- This is the upright side edge of a lift-off hood, one on each side of the machine: 300 a year.
- Datum: the front axle's line projected onto the floor. Pairs are (rearward, up) in mm.
- It joins the hood's sloping edge along (1117, 669), (559, 669), (337, 635), (104, 560), (−97, 448), (−258, 311), and the nose plate's edge from there down to (−258, 278).
- Behind it, from 1096 forward to −40, stands a fixed side panel. Its top edge runs 2 mm below that sloping edge as far as 104, then drops to 9 mm below it at −40. The gap must be covered.
- M6 threads behind it at (1060, 651), (564, 650), (138, 551) and (−238, 292).
- A tyre of 220 mm radius turns about (0, 220) and crosses the part's plane.
- Loads: handling only. Rain and stone chips.

Handling loads and a visible painted face call for thin sheet: 2 mm DC01, laser cut and left flat. The bends of the hood's line become corners in the outline, so the press brake isn't needed.

The top edge follows the given line exactly, for a flush weld. The lower edge runs parallel, 36 mm below, and so laps the side panel by 34 mm, and still by over 20 mm at the panel's front end, and sheds water over the joint. At the nose the strip reaches down to 278 mm to take the front screw.

Four 6.6 mm holes match the M6 threads.

An arch of 227 mm radius about the axle clears the tyre by 7 mm. It leaves only about 10 mm of sheet at the narrowest place. That is acceptable because the top edge is welded to the hood there; before welding, the blank needs careful handling.

The model, in build123d:

```python
"""Hood skirt."""

import functools
import math
from build123d import *

CLEAR = {3: 3.2, 4: 4.5, 5: 5.5, 6: 6.6, 8: 9, 10: 11, 12: 13.5, 16: 17.5}  # ISO 273 holes
SKIN = 2
AXLE = (0, 220)
DECK_Z = 723
DECK_FRONT = 555
SEAT_STEP = 1170
NOSE_Y = -258
HOOD_LINE = [(SEAT_STEP, DECK_Z), (DECK_FRONT, DECK_Z), (325, 688), (82, 610), (-128, 493), (NOSE_Y, 382)]
CHAMFER, SKIRT, HOOD_REAR, NOSE_Z, HOOD_ARCH_R = 54, 36, 1117, 278, 227
HOOD_SCREWS = [(1060, 651), (564, 650), (138, 551), (-238, 292)]


def piece(make):
    """Builds a piece once, and labels it with its name."""
    @functools.cache
    @functools.wraps(make)
    def made(*name):
        part = make(*name)
        part.label = name[0] if name else make.__name__[5:].replace("_", " ").capitalize()
        return part
    return made


def outline(*corners):
    """A face through the corners (u, v); a third number rounds that corner."""
    spots, ends = [Vector(c[0], c[1]) for c in corners], []
    for k, (corner, b) in enumerate(zip(corners, spots)):
        back, on = (spots[k - 1] - b).normalized(), (spots[(k + 1) % len(spots)] - b).normalized()
        r, half = corner[2] if len(corner) > 2 else 0, math.radians(back.get_angle(on)) / 2
        ends.append([b + back * r / math.tan(half), b + (back + on).normalized() * (r / math.sin(half) - r), b + on * r / math.tan(half)] if r else [b])
    edges = [Edge.make_three_point_arc(*e) for e in ends if len(e) == 3]
    edges += [Edge.make_line(a[-1], b[0]) for a, b in zip(ends, ends[1:] + ends[:1]) if (a[-1] - b[0]).length > 1e-6]
    face = Face(Wire(edges))
    return face if face.normal_at().Z > 0 else -face


def holes(d, spots):
    with Locations(*spots):
        Circle(d / 2, mode=Mode.SUBTRACT)


def lowered(line, by):
    """The hood's line, set square inward by that much."""
    ways = [(Vector(b) - Vector(a)).normalized() for a, b in zip(line, line[1:])]
    ins = [Vector(-w.Y, w.X) for w in ways]
    spots = [Vector(p) + (a + b) * by / (1 + a.dot(b)) for p, a, b in zip(line, ins[:1] + ins, ins + ins[-1:])]
    nose = spots[-1] + ways[-1] * (NOSE_Y - spots[-1].X) / ways[-1].X
    return [(HOOD_REAR, spots[0].Y), *[(p.X, p.Y) for p in spots[1:-1]], (nose.X, nose.Y)]


HOOD_EDGE, HOOD_HEM = lowered(HOOD_LINE, CHAMFER), lowered(HOOD_LINE, CHAMFER + SKIRT)


@piece
def make_hood_skirt():
    with BuildPart() as p:
        with BuildSketch():
            add(outline(*HOOD_EDGE, (NOSE_Y, NOSE_Z), (-200, NOSE_Z), *HOOD_HEM[-2::-1]))
            holes(2 * HOOD_ARCH_R, [AXLE])
            holes(CLEAR[6], HOOD_SCREWS)
        extrude(amount=SKIN)
    return p.part


result = make_hood_skirt()
```
